We need the wall between battery bay and drive bay of a driverless stacker, 20 kg at most. It is welded between side plates 788 mm apart, starts 60 above the floor, and battery leads pass over it to a cleat at 767. Positions are sideways from the middle / height, in mm.

- Through it, eight M12 mast screws are tightened in the wall ahead: ±100 and ±260 / 130 and 740.
- Caster rocker bearings, M10: ±370 / 83 and 179.
- Power pack, 22 kg, M6: -362 and -218 / 575 and 625.
- Electrical panel, M6: -182 and 374 / 408 and 768.
- Charge contactor, M5: 209 / 254 and 271 / 316.
- A 14 mm hose in a grommet for a 28 mm hole: -160 / 198.
- A cable duct, 50 wide, rests at -351 / 800.

200 a year.

One flat plate can hold all of this. It is laser-cut from 6 mm S235, tapped, and welded into the frame before painting. Six millimetres gives an M6 screw a full diameter of thread, so the units need no nuts behind the wall. The rocker bearings get 11 mm through holes for bolts and nuts.

The wall ends at 785, which lets the leads cross to the cleat. Only a tab, 50 wide and 15 high, rises to carry the duct.

Eight 36 mm holes face the mast screws, wide enough for washer, screw and socket to pass through.

A full plate would weigh 27 kg. Four windows with 30 mm corners, the largest 490 x 260, lie between the fixing points and take out 8.5 kg. That leaves 18 kg, with a frame of steel around every group of screws.

CAD program (OpenSCAD, mm):

```openscad
// Rear bulkhead.

$fn = 96;

SIDES = [-1, 1];
PASS_M10 = 11;
LEG_TOP = 82;
BAR_Z = [130, 740];
BAR_BOLTS = [-260, -100, 100, 260];
FOOT_H = 100;
RAM_Z = LEG_TOP + FOOT_H;
HOSE_HOLE = 28;
TEE_IN = 16;
HOSE_X = -160;
HOSE_Z = RAM_Z + TEE_IN;
BODY_X = 400;
BODY_T = 6;
BODY_Z = 60;
INSIDE_X = BODY_X - BODY_T;
FRONT_WALL_TOP = 825;
REAR_WALL_TOP = 785;
DUCT_W = 50;
DUCT_H = 25;
DUCT_X = -351;
DUCT_Z = FRONT_WALL_TOP - DUCT_H;
CASTER_H = 150;
SHIM_T = 2;
SHIMS = 3;
ROCKER = 50;
PILLOW_BOLTS = 48;
PILLOW_X = 370;
CASTER_PLATE_Z = CASTER_H + SHIMS * SHIM_T;
ROCKER_AXIS_Z = CASTER_PLATE_Z - ROCKER / 2;
PACK_X = -290;
PACK_Z = 535;
PACK_BOLT_X = 72;
PACK_BOLT_Z = [40, 90];
PANEL_BOLTS = [for (x = [-182, 374], z = [408, 768]) [x, z]];

WELL = 9;  // from a unit's edges to its screw holes
CHARGER = [240, 285];
CHARGER_SIZE = [80, 80];
CHARGER_SPOTS = [for (s = SIDES) CHARGER + s * (CHARGER_SIZE / 2 - [WELL, WELL])];

PILLOW_SPOTS = [for (v = SIDES, u = SIDES) [u * PILLOW_X, ROCKER_AXIS_Z + v * PILLOW_BOLTS]];
// x0, x1, z0, z1
REAR_WINDOWS = [[-150, 340, 430, 690], [-150, 150, 240, 345], [-350, -215, 240, 345], [-370, -205, 645, 715]];
WINDOW_R = 30;

eps = 0.01;

// The profiles are drawn with x across and z up.
module block(x0, x1, z0, z1) {
    translate([x0, z0]) square([x1 - x0, z1 - z0]);
}

module holes(spots, d) {
    for (p = spots) translate(p) circle(d = d);
}

module oblong(w, r) {
    offset(r = r) offset(delta = -r) block(w[0], w[1], w[2], w[3]);
}

module bulkhead(top, bolt_hole, hose_x) {
    difference() {
        block(-INSIDE_X, INSIDE_X, BODY_Z, top);
        holes([for (x = BAR_BOLTS, z = BAR_Z) [x, z]], bolt_hole);
        holes([[hose_x, HOSE_Z]], HOSE_HOLE);
    }
}

translate([0, BODY_T, 0]) rotate([90, 0, 0]) linear_extrude(BODY_T)
difference() {
    union() {
        bulkhead(REAR_WALL_TOP, 36, HOSE_X);  // a socket passes to the mast bolts
        block(DUCT_X - DUCT_W / 2, DUCT_X + DUCT_W / 2, REAR_WALL_TOP - eps, DUCT_Z);
    }
    for (window = REAR_WINDOWS) oblong(window, WINDOW_R);
    holes(PILLOW_SPOTS, PASS_M10);
    holes(CHARGER_SPOTS, 5);
    holes(PANEL_BOLTS, 6);
    holes([for (s = SIDES, z = PACK_BOLT_Z) [PACK_X + s * PACK_BOLT_X, PACK_Z + z]], 6);
}
```
